This is a wing rib for a drone, carrying about 24 N of lift at 3 g. The section is NACA 2412, chord 277 mm, under 0.72 mm skins. From the leading edge, with heights from the chord line: seam tape fills the first 4 mm. A 3 mm spar web crosses at 117.6 mm, 4.7° off square, with 10 mm wide carbon strips along its top (1 mm) and bottom (0.8 mm). A 2 mm web crosses at 225.6 mm. Both webs are notched from above down to +3 mm. Stringers 2 mm thick and 5 mm deep lie under the upper skin at 154.3 and 191.8 mm, and on the lower at 191.8 mm. A 26.5 mm sleeve passes at 84.2 mm, height +5; an 11.5 mm one ends against the rib at 181.2 mm, height +4.5. A 12 mm cable bundle passes behind the spar. We need 300 a year.

The rib holds the skins to shape and locates everything that crosses it, so accuracy of outline matters more than strength. Laser-cut 2 mm birch plywood gives every slot in one pass, and varnish protects it.

It starts 5 mm behind the leading edge, clear of the tape, and stops 14 mm before the trailing edge. Slots open from below up to +3 mm, so the rib drops over both webs and half-laps with them. They are slightly wider than the webs: 0.3 mm for glue, and up to 0.16 mm more because these cross at an angle. Shallow notches clear the carbon strips, and three slots take the stringers.

The large sleeve gets a 26.8 mm hole, which leaves only about 2.5 mm of wood above and below, so the sleeve is bonded in. The wood stays whole where the small sleeve ends, to form its stop. A 40 × 14 mm window behind the spar passes the cables. There is also a 12 mm hole near the nose.

The part in OpenSCAD (millimetres):

```openscad
// Rib B. In the sketch x runs aft from the leading edge of the wing's root, which lies 23.8 mm ahead of this rib's own; y is the height from the chord line.

$fn = 96;

WING_WALL = 0.72;
SEAM = 0.08;  // half the glue line between two shells
BOND = 0.06;  // glue line between a shell and what it covers
FRAME_BOND = 0.2;  // thickened glue between a shell and its frames takes up the scatter of the formed wall
UPPER = 1;
LOWER = -1;
PLY = 3;
THIN_PLY = 2;
PLAY = 0.3;  // of a bonded seat in a cut or sintered piece
ROOT_X = 100;
ROOT_CHORD = 294;
TRAIL_SWEEP = 1.85;
TRAIL_EDGE = 1.6;
WING_THICKNESS = 0.12;  // NACA 2412
WING_CAMBER = 0.02;
RIB_X = 299;
SPAR_AT = 125;
SPAR_SWEEP = 4.7;
STRIP_WIDE = 10;
STRIPS = [[UPPER, 1], [LOWER, 0.8]];  // the spar's carbon flanges: side, thickness
STRINGER_DEEP = 5;
MIDDLE_LINE = [167, 3.2];  // of the stringers: chordwise place at the root, sweep
AFT_LINE = [210, 1.6];
NOSE_TAPE = 4;
MAIN_JOINER = [108, 5];
MAIN_JOINER_D = 25;
SLEEVE_WALL = 0.75;
SURFACE_CHORD = 42;
WEB_FACE = 8;
LAP_LEVEL = 3;
PROFILE_STEPS = 128;

// Webs and stringers: chordwise place at the root, sweep, thickness, side
MAIN_WEB = [SPAR_AT, SPAR_SWEEP, PLY];
REAR_WEB = [ROOT_CHORD - SURFACE_CHORD - (WEB_FACE + THIN_PLY / 2) / cos(TRAIL_SWEEP), TRAIL_SWEEP, THIN_PLY];
STRINGERS = [
    [MIDDLE_LINE[0], MIDDLE_LINE[1], THIN_PLY, UPPER],
    [AFT_LINE[0], AFT_LINE[1], THIN_PLY, UPPER],
    [AFT_LINE[0], AFT_LINE[1], THIN_PLY, LOWER],
];

function about(middle, width) = [middle - width / 2, middle + width / 2];

// Distance of a four-digit aerofoil's surface from its chord, in chords.
function naca(u, thickness, camber, side) =
    5 * thickness * (0.2969 * sqrt(u) - 0.126 * u - 0.3516 * pow(u, 2) + 0.2843 * pow(u, 3) - 0.1036 * pow(u, 4))
    + side * camber * (1 - pow((u - 0.4) / (u < 0.4 ? 0.4 : 0.6), 2));

// The wing's leading edge is all but straight across the rib's thickness.
function leading_edge(x) = 23.8036 + (x - RIB_X) * 0.1255;

function trailing_edge(x) = ROOT_CHORD + (x - ROOT_X) * tan(TRAIL_SWEEP);

function surface_height(side, x, y) =
    let (chord = trailing_edge(x) - leading_edge(x), u = (y - leading_edge(x)) / chord)
    side * (SEAM + chord * naca(u, WING_THICKNESS, WING_CAMBER, side) + (TRAIL_EDGE / 2 - SEAM) * u);

function wing_height(side, x, y, depth) =
    surface_height(side, x, y)
    - side * depth * norm([1, surface_height(side, x, y + 0.5) - surface_height(side, x, y - 0.5)]);

function web_y(web, x) = web[0] + (x - ROOT_X) * tan(web[1]);

// The level, on one side of the chord, that stays below the skin at all the places.
function floor_level(side, x, places, depth) =
    side * min([for (y = places) side * wing_height(side, x, y, depth)]);

module panel(xs, ys) {
    translate([min(xs), min(ys)])
        square([abs(xs[1] - xs[0]), abs(ys[1] - ys[0])]);
}

module rounded_panel(xs, ys, radius) {
    offset(r = radius)
        panel([xs[0] + radius, xs[1] - radius], [ys[0] + radius, ys[1] - radius]);
}

// Room for both strips in a rib.
module strip_notches(x, thick) {
    ys = about(web_y(MAIN_WEB, x), STRIP_WIDE + thick * tan(SPAR_SWEEP) + 2 * PLAY);
    for (strip = STRIPS) {
        side = strip[0];
        depth = WING_WALL + BOND + strip[1] + PLAY;
        panel(ys, [floor_level(side, x + thick / 2, ys, depth), side * 40]);
    }
}

module rib_blank(x, thick) {
    outer = x + thick / 2;
    front = leading_edge(outer) + NOSE_TAPE + 1;
    rear = trailing_edge(outer) - 14;
    depth = WING_WALL + FRAME_BOND;
    places = [for (k = [0 : PROFILE_STEPS]) let (t = k / PROFILE_STEPS) front + (rear - front) * t * (0.3 + 0.7 * t)];
    polygon(concat(
        [for (y = places) [y, wing_height(LOWER, outer, y, depth)]],
        [for (k = [PROFILE_STEPS : -1 : 0]) [places[k], wing_height(UPPER, outer, places[k], depth)]]
    ));
}

behind_spar = web_y(MAIN_WEB, RIB_X) + 10;

linear_extrude(height = THIN_PLY, center = true)
difference() {
    rib_blank(RIB_X, THIN_PLY);
    strip_notches(RIB_X, THIN_PLY);

    for (web = [MAIN_WEB, REAR_WEB])
        panel(about(web_y(web, RIB_X), web[2] + THIN_PLY * tan(web[1]) + PLAY), [-40, LAP_LEVEL]);

    for (web = STRINGERS) {
        y = web_y(web, RIB_X);
        depth = WING_WALL + BOND + STRINGER_DEEP + BOND;
        panel(
            about(y, web[2] + THIN_PLY * tan(web[1]) + FRAME_BOND),
            [floor_level(web[3], RIB_X, about(y, web[2]), depth), web[3] * 40]
        );
    }

    translate(MAIN_JOINER)
        circle(d = MAIN_JOINER_D + 2 * SLEEVE_WALL + PLAY);

    rounded_panel([behind_spar, behind_spar + 40], about(3, 14), 6);

    translate([leading_edge(RIB_X) + 30, 3])
        circle(d = 12);
}
```
